Job: hold a servo by its case and join it to the next bracket of a robot's arm or leg. 8,000 a year.

From the servo's shaft, the case runs 10 mm to the nose and 30 mm to the tail; it is 20 mm wide and 40.5 mm between its two shaft faces. Pilots for 2 mm tapping screws, heads 1.6 mm high, lie at (20, ±7) and (27, 0) on the driven face, and at (12.5, ±7.5) and (27.5, ±7.5) on the other.

Measured from the case's middle along the shaft, 20 mm discs begin at 24.0 mm on the driven side and 22.3 mm on the other. A fork swings over the case with its cheeks from 26.5 and 24.8 mm outward.

The next bracket meets this one behind the tail, with four M3 bolts on a 14 mm circle at 45°. Stall torque is 1.27 N m. Builders will mix up left and right, so allow for that.

The case has screws in two opposite faces and a neighbour behind its tail, which makes a U. With 8,000 a year it comes from a progressive die, in 1.5 mm 5052-H32, 20 mm wide like the case.

The channel is 40.7 mm inside, 0.2 mm over the case, and the screws draw it closed. Its outside is then 21.85 mm from the middle, 0.45 mm under the nearer disc. Screw heads reach 23.45 mm, so the fork passes over them.

Both cheeks carry the patterns of both faces, and the servo fits either way round. Seven screws share the stall torque, about 24 N on the worst.

The web's inner face lies 5 mm behind the tail, enough for an M3 nut and the screw's end. Two more small holes in each cheek sit so near the bend that it would pull them oval, so they are drilled afterwards.

CAD program (CadQuery, mm):

```python
"""Servo holder. About the servo's shaft. Both cheeks carry the patterns of both faces of the case."""

import math
import cadquery as cq

T, BEND_R = 1.5, 1.5
SETBACK = T + BEND_R  # of a square bend, from its outer face
M3_HOLE = 3.2
CASE_HOLE = 2.2
SHAFT_HOLE = 8
SEAT_PLAY = 0.2  # of a servo in its channel; the case's chamfers lead it in, and the screws close the cheeks
SERVO_H = 40.5
FACE = SERVO_H / 2
PATTERN_X, SQUARE, CIRCLE_R = 20, 7.5, 7  # the case's screw pattern: its middle, half its square, its circle
BRACKET_W = 20
WEB_BOLTS = [(CIRCLE_R * math.cos(math.radians(a)), CIRCLE_R * math.sin(math.radians(a))) for a in (45, 135, 225, 315)]
HOLDER_HALF, HOLDER_REACH, HOLDER_END, HOLDER_END_R, HOLDER_SPARE_X = FACE + SEAT_PLAY / 2 + T, 36.5, 10, 2.5, 32

channel = (
    cq.Workplane("XY")
    .box(HOLDER_REACH - T, 2 * BRACKET_W, 2 * (HOLDER_HALF - T), centered=(False, True, True))
    .edges("|Y and >X")
    .fillet(BEND_R)
)
web_holes = (
    cq.Workplane("YZ", origin=(HOLDER_REACH, 0, 0))
    .circle(SHAFT_HOLE / 2)
    .pushPoints(WEB_BOLTS)
    .circle(M3_HOLE / 2)
    .extrude(-T)
)
cheek_holes = (
    cq.Workplane("XY", origin=(PATTERN_X, 0, 0))
    .circle(SHAFT_HOLE / 2)
    .polarArray(CIRCLE_R, 0, 360, 4)
    .circle(CASE_HOLE / 2)
    .rarray(2 * SQUARE, 2 * SQUARE, 2, 2)
    .circle(CASE_HOLE / 2)
    .pushPoints([(HOLDER_SPARE_X - PATTERN_X, SQUARE), (HOLDER_SPARE_X - PATTERN_X, -SQUARE)])
    .circle(CASE_HOLE / 2)
    .extrude(HOLDER_HALF, both=True)
)
holder = (
    cq.Workplane("XY", origin=(HOLDER_END, 0, 0))
    .box(HOLDER_REACH - HOLDER_END, BRACKET_W, 2 * HOLDER_HALF, centered=(False, True, True))
    .edges("|Y and >X")
    .fillet(SETBACK)
    .cut(channel)
    .edges("|Z and <X")
    .fillet(HOLDER_END_R)
    .cut(web_holes)
    .cut(cheek_holes)
)

result = holder
```
